Trial sensors change from week to week, and some need a flat place at the side of a field robot's sensor tower.

1. Provide two level surfaces, one above the other, each at least 100 mm long and 45 mm deep, with at least 120 mm between them.
2. They mount on two upright 20 mm slotted posts, whose middles are 100 mm apart. Each post has a slot for M5 nuts down its outer face. The height is free.
3. Each surface carries 2 kg, with jolts of 3 g.
4. Students work round it with bare hands.
5. Used outdoors in dry weather; three a year.

Two separate brackets could sit out of line, and with the same four screws each would hang on a single row. One 3 mm sheet of 5052, folded twice into a C, gives both shelves and the back that joins them.

The back is 120 mm long, to the posts' outer edges, and 139 mm high, which leaves 133 mm between the shelves. They stand out 58 mm; after the bend about 52 mm of that is flat.

Two kilograms at 3 g are 59 N. At a shelf's very edge, 55 mm from the back, that gives 59 × 55 / (120 × 9 / 6) = 18 MPa, so the sheet needs no ribs.

Four 5.5 mm holes, two over each post's slot and 107 mm apart in height, stop it from tilting. Three 8 mm holes run up the middle of the back. The shelves' free corners are rounded to 6 mm, since they stick out where people reach.

The model, in build123d:

```python
"""Side shelf."""

from functools import cache
from build123d import *

CLEAR = {3: 3.4, 4: 4.5, 5: 5.5, 6: 6.6, 8: 9}
SHEET = 2
WINDOW_R = 6
PROFILE = 20
POST_Y = (-30, 70)
TOWER_Y = sum(POST_Y) / 2
BRACKET_T = 3
SHELF_Z, SHELF_OUT, SHELF_SCREW_Z, SHELF_HOLE_Z, SHELF_HOLE = (474, 613), 58, (490, 597), (496, 543.5, 591), 8
Z = Vector(0, 0, 1)


def folded(points, plane, t=SHEET, radius=None):
    """Section of a folded sheet: the metal lies left of the points, and the inside radius is one thickness unless given."""
    corners = [Vector(p) for p in points]
    lefts = [Z.cross(b - a).normalized() for a, b in zip(corners, corners[1:])]
    far = [p + n * t for p, n in zip(corners, [lefts[0], *(a + b for a, b in zip(lefts, lefts[1:])), lefts[-1]])]
    with BuildSketch(plane) as sketch:
        with BuildLine():
            Polyline(*corners, *far[::-1], close=True)
        make_face()
        for k in range(1, len(corners) - 1):
            inner, outer = (far[k], corners[k]) if lefts[k - 1].cross(lefts[k]).Z > 0 else (corners[k], far[k])
            fillet(sketch.vertices().sort_by_distance(inner)[0], radius or t)
            fillet(sketch.vertices().sort_by_distance(outer)[0], (radius or t) + t)
    return sketch.sketch


def round_tips(part, across, along, ends=(0, -1), radius=3, t=SHEET):
    """Rounds the free corners of a folded sheet: its short edges that lie furthest along an axis."""
    groups = part.edges().filter_by(across).filter_by(lambda e: abs(e.length - t) < 0.01).group_by(along)
    fillet([e for k in ends for e in groups[k]], radius)


TOWER_L = POST_Y[1] - POST_Y[0] + PROFILE


@cache
def make_side_shelf():
    low, high = 0, SHELF_Z[1] - SHELF_Z[0]
    with BuildPart() as shelf:
        extrude(folded([(-SHELF_OUT, low), (0, low), (0, high), (-SHELF_OUT, high)], Plane.XZ, BRACKET_T), amount=TOWER_L / 2, both=True)
        round_tips(shelf, Axis.Z, Axis.X, [0], WINDOW_R, BRACKET_T)
        with BuildSketch(Plane.YZ):
            with Locations([(y - TOWER_Y, z - SHELF_Z[0]) for y in POST_Y for z in SHELF_SCREW_Z]):
                Circle(CLEAR[5] / 2)
            with Locations([(0, z - SHELF_Z[0]) for z in SHELF_HOLE_Z]):
                Circle(SHELF_HOLE / 2)
        extrude(amount=-BRACKET_T, mode=Mode.SUBTRACT)
    return shelf.part


result = make_side_shelf()
```
